This bowl lines the centrifuge's chamber, holds spills and lets cooling air down past the motor. Heights are down from the deck's top face, radii from the spindle.

- A steel hoop, radius 172 to 175 mm, carries the rim at 5.5 down. Four M4 lugs outside it, at radius 187 and 30, 150, 210 and 330°, hold the bowl.
- A rubber ring seals it: one lip reaches 5.9 down at radius 174 and should bend 1 to 2 mm; a skirt of radius 166.5 should press lightly inside the wall.
- Plate carriers sweep radius 160.1, down to 112.
- The 90 mm motor comes up through the floor and sways a little. Its flange, 140 mm across, has its top at 153.
- The motor's cover ends in a brim of inner radius 73.5, at 131.

Allow for 0.6 L of spill; none may reach the motor. Expect water and 70% ethanol daily. Yearly need: 2,000.

A spill has to stay in the bowl although the floor is open in the middle, so the floor rises there as a 19 mm collar. Between collar and wall, 0.6 L stands 600,000 / 64,400 = 9 mm deep, or about 11 with the rounded corner. The collar's top, 129 mm down, is 2 mm above the brim's edge and inside it, so drips from the cover land outside. Its 106 mm opening leaves 8 mm round the motor for air and sway.

The bowl is drawn from 1 mm stainless steel 304, which stands water and ethanol, then trimmed and pierced.

The wall's radius of 166 mm clears the carriers by 5.9 mm and squeezes the rubber skirt by 0.5. The 27.5 mm corner radius helps drawing and wiping. The rim lies flat on the hoop and bends the rubber lip by 1.4 mm. Four ears with 5.5 mm holes reach out to the lugs.

CAD program (build123d, mm):

```python
"""Bowl."""

from math import cos, radians, sin
from build123d import *

DECK = 268
FOOT_H = 10
HEIGHT = DECK - FOOT_H
CLEAR = {2: 2.4, 3: 3.4, 4: 4.5, 5: 5.5, 6: 6.6}
BOWL_R, BOWL_T, BOWL_TOP, BOWL_FLOOR, BOWL_HOLE_R, BOWL_COLLAR, RIM_R = 166, 1, -4.5, -148, 53, 19, 177
LUG_ANGLES = (30, 150, 210, 330)
LUG_SCREW_R = 187
LUG_W = 16
GUARD_R = 172
CUT = Mode.SUBTRACT


def around(r, angles, centre=(0, 0)):
    return [(centre[0] + r * cos(radians(a)), centre[1] + r * sin(radians(a))) for a in angles]


def outline(*corners):
    """A face through corners (x, y) or (x, y, radius)."""
    with BuildSketch() as sketch:
        with BuildLine():
            Polyline(*[c[:2] for c in corners], close=True)
        make_face()
        for x, y, r in (c for c in corners if len(c) == 3):
            fillet(sketch.vertices().sort_by_distance((x, y, 0))[0], r)
    face = sketch.face()
    return face if face.normal_at().Z > 0 else -face


def strip(t, *line):
    """The section of a wall t thick about its middle line; bends have an inside radius of t, unless a corner gives its middle radius."""
    points = [Vector(*c[:2]) for c in line]
    normals = [(b - a).normalized().rotate(Axis.Z, 90) for a, b in zip(points, points[1:])]
    faces = {-1: [], 1: []}
    for corner, point, a, b in zip(line, points, [normals[0], *normals], [*normals, normals[-1]]):
        for side, face in faces.items():
            p = point + (a + b) * (side * t / 2 / (1 + a.dot(b)))
            radius = (corner[2] if len(corner) == 3 else 1.5 * t) - side * t / 2 * (1 if a.cross(b).Z > 0 else -1)
            face.append((p.X, p.Y) if a is b else (p.X, p.Y, radius))
    return outline(*faces[-1], *faces[1][::-1])


def bowl_section(start, end):
    """The raised middle rises as a collar inside the motor cover's brim, and keeps spills and spray out of the motor's opening."""
    floor, wall, top = BOWL_FLOOR - BOWL_T / 2, BOWL_R + BOWL_T / 2, BOWL_TOP - BOWL_T / 2
    return strip(BOWL_T, (start, floor + BOWL_COLLAR), (60, floor + BOWL_COLLAR, 4.5), (65, floor + 8, 4.5), (72, floor + 8, 6), (84, floor, 6), (wall, floor, 28), (wall, top, 4.5), (end, top))


def lug_plan():
    with BuildSketch() as plan:
        SlotCenterPoint((GUARD_R, 0), (LUG_SCREW_R, 0), LUG_W)
    return plan.sketch


with BuildPart() as bowl:
    with BuildSketch(Plane.XZ):
        add(bowl_section(BOWL_HOLE_R, LUG_SCREW_R + LUG_W))
    revolve()
    with BuildSketch():
        Circle(RIM_R)
        for angle in LUG_ANGLES:
            add(lug_plan(), rotation=angle)
        with Locations(*around(LUG_SCREW_R, LUG_ANGLES)):
            Circle(CLEAR[5] / 2, mode=CUT)
    extrude(amount=-HEIGHT, mode=Mode.INTERSECT)

result = bowl.part
```
